The upper run of a sprayer's rubber track sags unless something carries it halfway. That is this roller's job; 200 are needed a year.

- It turns on a fixed 20 mm axle with a 25 mm collar between the bearings, on two 6204 bearings (47 × 14) with 47 × 7 seals outside them.
- Between the spacers on the axle there are 128 mm for roller and bearings. The seals run round the spacers.
- The track has two rows of guide horns, each 18 mm wide and 21 high, with 32 mm between the rows. They must pass freely, yet be kept in line.
- The track beam's top lies 70 mm below the axle.
- Load up to 0.6 kN; track speed 1.6 m/s.
- Grit, mud and water all day.

Grit wears the treads more than 0.6 kN loads them, so I choose C45. At 200 a year the roller is turned from bar; a casting would need a pattern and still have to be machined for its bearings.

Two treads, 92 mm in diameter and 23 wide, run outside the horns. The groove between them is 82 mm wide at the rim, 7 more than the horns on each side, and its flanks guide their tips. Its floor, 40 mm in diameter, leaves 5 mm under the horns.

At each end one 47 mm bore, 21 deep, takes the bearing and then the seal, so both are cut in one pass and lie true to each other. Bosses 58 mm across stand out 7 mm to house the seals over the spacers. A 30 mm bore clears the axle between the bearings.

The model, in OpenSCAD:

```openscad
// Top roller.

$fn = 180;

GUIDE_GAP = 32;
GUIDE_W = 18;
ROLLER_W = 116;
TOP_ROLLER_D = 92;
TOP_ROLLER_WAIST = 40;
SMALL_BEARING = [20, 47, 14];
ROLLER_BORE = 30;
WHEEL_SEAL = [28, 47, 7];
SEAL_BOSS_D = 58;
BEAM_T = 6;
TOP_ROLLER_W = ROLLER_W + 2 * BEAM_T;

// A solid of revolution about z, from its corners [radius, z].
module turned(profile) {
    rotate_extrude()
        polygon(profile);
}

// A whole section from its half above z = 0.
function mirrored(half) =
    concat(half, [for (i = [len(half) - 1 : -1 : 0]) [half[i][0], -half[i][1]]]);

// Half the bore of a wheel that is so wide over its bearings: one seat (N7) takes a 6204 and the seal outside it.
function bearing_seat(width, bore) =
    let (
        seat = SMALL_BEARING[1] / 2 - 0.01,
        shoulder = width / 2 - SMALL_BEARING[2],
        end = width / 2 + WHEEL_SEAL[2]
    )
    [[bore / 2, shoulder], [seat, shoulder], [seat, end - 0.7], [seat + 0.7, end]];

// the flanks guide the horns' tips, and open by 6 a side toward the rim
ROLLER_GAP = GUIDE_GAP / 2 + GUIDE_W + 7;
ROLLER_FLARE = 6;
d = TOP_ROLLER_D;
waist = TOP_ROLLER_WAIST;
width = TOP_ROLLER_W;

boss = SEAL_BOSS_D / 2;
side = width / 2;

turned(mirrored(concat(
    bearing_seat(width, ROLLER_BORE),
    [
        [boss, side + WHEEL_SEAL[2]],
        [boss, side],
        [d / 2 - 1, side],
        [d / 2, side - 1],
        [d / 2, ROLLER_GAP],
        [waist / 2, ROLLER_GAP - ROLLER_FLARE]
    ]
)));
```
